The spindle carries a welding positioner's table, with everything else stacked along it. Distances run down from the underside of the table flange.

- Table flange: 70 mm bore, reaching 55 mm up from the datum, with a 20 × 12 key. A plate screwed to the spindle's top clamps it.
- Upper taper roller bearing 33115 (75 × 125 × 37): 22 to 59, with a 0.5 mm sealing ring above.
- Lower bearing 33214 (70 × 125 × 41): 193 to 234, with a 0.5 mm ring below.
- Gear hub: 65 mm bore, 234.5 to 304.5, 18 × 11 key, with a recess 71 mm wide and 4 deep in its top.
- Tab washer and KM12 locknut (M60 × 2) below; they set the preload through the hub.
- Loads: 1.8 kN·m bending at the datum, 590 N·m torque.
- The space between the bearings must be greased from the lower end.
- 40 a year.

Parts go on from both ends, so the diameters fall away from a 90 mm collar that fills the 21.5 mm between flange and upper seal. Below it come seats of 75.03, 70.02 and 64.96 mm and the M60 thread, with a 72 mm waist between the bearings. Both bearing seats, the gear's seat and the thread are turned in one chucking, and the seats are ground.

Bending is worst at the flange seat: 1.8 × 10⁶ / 33,800 = 53 MPa on 70 mm. Plain C45 is enough, even with a keyseat there.

Two details make the clamping work. The top ends 1 mm below the flange, so the plate, on three M10 screws, pulls on the flange. The 70 mm seat ends 2 mm inside the gear's recess, so the locknut presses on the bearing and not on a shoulder.

An 11.8 mm bore runs 141 mm up from a G1/4 thread to a 5 mm cross hole just above the lower bearing.

CAD program (CadQuery, mm):

```python
"""Spindle. z points up; the underside of the table flange, from which the brief measures down, lies at z = 135."""

import math
import cadquery as cq


class Sizes:
    def __init__(self, **sizes):
        for name, size in sizes.items():
            setattr(self, name, size)


def sin(angle):
    return math.sin(math.radians(angle))


def cos(angle):
    return math.cos(math.radians(angle))


def tan(angle):
    return math.tan(math.radians(angle))


def bolt_circle(diameter, count, start=0):
    return [(diameter / 2 * cos(start + 360 * k / count), diameter / 2 * sin(start + 360 * k / count)) for k in range(count)]


PITCH = {3: 0.5, 4: 0.7, 5: 0.8, 6: 1, 8: 1.25, 10: 1.5, 12: 1.75, 20: 2.5}
TAP_DRILL = {3: 2.5, 4: 3.3, 5: 4.2, 6: 5, 8: 6.8, 10: 8.5, 12: 10.2, 20: 17.5}
CHAMFER = 1  # lead-in of seats and shaft ends
UPPER = Sizes(bore=75, t=37, z=76)  # 33115
LOWER = Sizes(bore=70, t=41, z=-58)  # 33214
SEAL_T = 0.5
FLANGE = Sizes(z=135, top=190, bore=70)
END_PLATE = Sizes(holes=bolt_circle(36, 3, 60))
WHEEL_TOP = LOWER.z - LOWER.t - SEAL_T
WHEEL = Sizes(bore=65, length=70)
WHEEL_Z = WHEEL_TOP - WHEEL.length
LOCKNUT = Sizes(thread=60, tab=8, tab_deep=2.5)  # KM12 and MB12
SPINDLE = Sizes(collar=90, waist=72, end=-186, relief=57, top=FLANGE.top - 1,
                wheel_seat=WHEEL.bore - 0.04, lower_seat=LOWER.bore + 0.02, upper_seat=UPPER.bore + 0.03, flange_seat=FLANGE.bore + 0.08)
NIPPLE = Sizes(thread=13.16)  # DIN 71412 A, G1/4
GREASE_WAY = Sizes(d=11.8, deep=141, tap=12, cross=5, z=-48)  # up the spindle, and out between its bearings
TAB_SLOT = Sizes(w=LOCKNUT.tab, h=6, length=28, deep=LOCKNUT.tab_deep, at=SPINDLE.end + 8)
FLANGE_KEY = Sizes(w=20, h=12, length=50, deep=7.5, at=162)  # DIN 6885 A
WHEEL_KEY = Sizes(w=18, h=11, length=56, deep=7, at=-134)  # DIN 6885 A
END_PLATE_TAP = 18


def broken(profile):
    """Radius and z of a turned outline whose corners are (diameter, z) or (diameter, z, chamfer)."""
    points = [cq.Vector(d / 2, z) for d, z, *_ in profile]
    out = []
    for k, (here, corner) in enumerate(zip(points, profile)):
        beside = (points[k - 1], points[(k + 1) % len(points)])
        out += [here + (other - here).normalized() * corner[2] for other in beside] if len(corner) > 2 else [here]
    return [(p.x, p.y) for p in out]


def turned(profile):
    return cq.Workplane("XZ").polyline(broken(profile)).close().revolve(360, (0, 0, 0), (0, 1, 0))


def drill_depth(thread, depth):
    return depth + math.ceil(2.5 * PITCH[thread])


def tapped(thread, depth):
    """The room of a blind tapped hole that goes down from z = 0, with the drill's point."""
    drill, floor = TAP_DRILL[thread], -drill_depth(thread, depth)
    return turned([(0, 0), (thread, 0), (thread, -depth), (drill, -depth), (drill, floor), (0, floor - drill / 2 / tan(59))])


def key_place(key, shaft):
    """The floor of a keyway on the +x side of a shaft along z."""
    return cq.Plane((round(shaft) / 2 - key.deep, 0, key.at), (0, 0, 1), (1, 0, 0))


def keyseat(key, shaft):
    return cq.Workplane(key_place(key, shaft)).slot2D(key.length, key.w).extrude(key.h)


COLLAR_Z = UPPER.z + UPPER.t + SEAL_T
THREAD_TOP, WHEEL_SEAT_END = WHEEL_Z + 1, WHEEL_Z + 5  # the relief lies inside the wheel's hub, so that the tab washer sits on full thread
SPINDLE_PROFILE = [(0, SPINDLE.end), (LOCKNUT.thread, SPINDLE.end, 1.5), (LOCKNUT.thread, THREAD_TOP), (SPINDLE.relief, THREAD_TOP), (SPINDLE.relief, WHEEL_SEAT_END),
                   (SPINDLE.wheel_seat, WHEEL_SEAT_END, CHAMFER), (SPINDLE.wheel_seat, WHEEL_TOP - 2), (SPINDLE.lower_seat, WHEEL_TOP - 2, CHAMFER), (SPINDLE.lower_seat, LOWER.z + 6),
                   (SPINDLE.waist, LOWER.z + 6), (SPINDLE.waist, UPPER.z - 3), (SPINDLE.upper_seat, UPPER.z - 3, CHAMFER), (SPINDLE.upper_seat, COLLAR_Z), (SPINDLE.collar, COLLAR_Z, 0.5),
                   (SPINDLE.collar, FLANGE.z, 0.5), (SPINDLE.flange_seat, FLANGE.z), (SPINDLE.flange_seat, SPINDLE.top, CHAMFER), (0, SPINDLE.top)]

spindle = (
    turned(SPINDLE_PROFILE)
    .cut(keyseat(FLANGE_KEY, FLANGE.bore))
    .cut(keyseat(WHEEL_KEY, WHEEL.bore))
    .cut(keyseat(TAB_SLOT, LOCKNUT.thread))
)
for x, y in END_PLATE.holes:
    spindle = spindle.cut(tapped(10, END_PLATE_TAP).translate((x, y, SPINDLE.top)))

grease_way = turned([(0, 0), (NIPPLE.thread, 0), (NIPPLE.thread, GREASE_WAY.tap), (GREASE_WAY.d, GREASE_WAY.tap), (GREASE_WAY.d, GREASE_WAY.deep),
                     (0, GREASE_WAY.deep + GREASE_WAY.d / 2 / tan(59))])
cross_hole = cq.Workplane("YZ", origin=(0, 0, GREASE_WAY.z)).circle(GREASE_WAY.cross / 2).extrude(SPINDLE.waist)
spindle = spindle.cut(grease_way.translate((0, 0, SPINDLE.end))).cut(cross_hole)

result = spindle
```
